The main circuit board of a serving robot needs a mount on the rear face of an upright steel tube, 40 mm wide. The board is 160 x 70 mm, lies lengthwise across the tube, and has four holes for M3 on 150 x 60 mm. Its back must stand 10 mm off the tube's face.

The tube has two M4 threads on its centre line, 25 mm above and below the board's middle. Screw ends hang down from above to 43 mm over that middle; sideways you have 95 mm each way.

The board is changed from behind through a window, with a screwdriver, while the mount stays in place. Expect 20 N of push at any corner. It is dry inside the body. We build 100 a year.

The board is four times as wide as the tube, so its corners need something to reach out to them. A flat plate is enough: 5052 aluminium, 2 mm, laser-cut, 170 x 80 mm. That leaves 3 mm to the screw ends above.

Its four corner holes are drilled to 4.2 mm for pressed-in M3 standoffs, so the board unscrews from behind and no nut can drop into the body. Two 4.5 mm holes on the centre line take the M4 screws into the tube. Their heads end 6 mm off the tube's face, 4 mm short of the board.

A screwdriver pushing 20 N at a corner acts 55 mm out from the tube's edge. It loads one side more than the other, so only half of the plate's 80 mm is counted, and the screws hold the plate 20 mm inside that edge. That gives about 41 MPa and 0.8 mm of bending, which the board tolerates. No bends or ribs are needed.

The part in build123d (millimetres):

```python
"""Board carrier."""

from build123d import *

BOARD_HOLES = (150, 60)
CARRIER = (170, 80)
CARRIER_T = 2
CARRIER_SCREWS = 50
CLEAR = {3: 3.4, 4: 4.5, 5: 5.5, 6: 6.6, 8: 9}
CLINCH_HOLE = {3: 4.2, 4: 5.4}


def corners(w, h, at=(0, 0)):
    """The corners of a hole pattern; two of them if one side is 0."""
    return sorted({(at[0] + a * w / 2, at[1] + b * h / 2) for a in (-1, 1) for b in (-1, 1)})


with BuildPart() as carrier:
    with BuildSketch():
        RectangleRounded(*CARRIER, 5)
        for d, places in ((CLINCH_HOLE[3], corners(*BOARD_HOLES)), (CLEAR[4], corners(0, CARRIER_SCREWS))):
            with Locations(*places):
                Circle(d / 2, mode=Mode.SUBTRACT)
    extrude(amount=CARRIER_T)

result = carrier.part
```
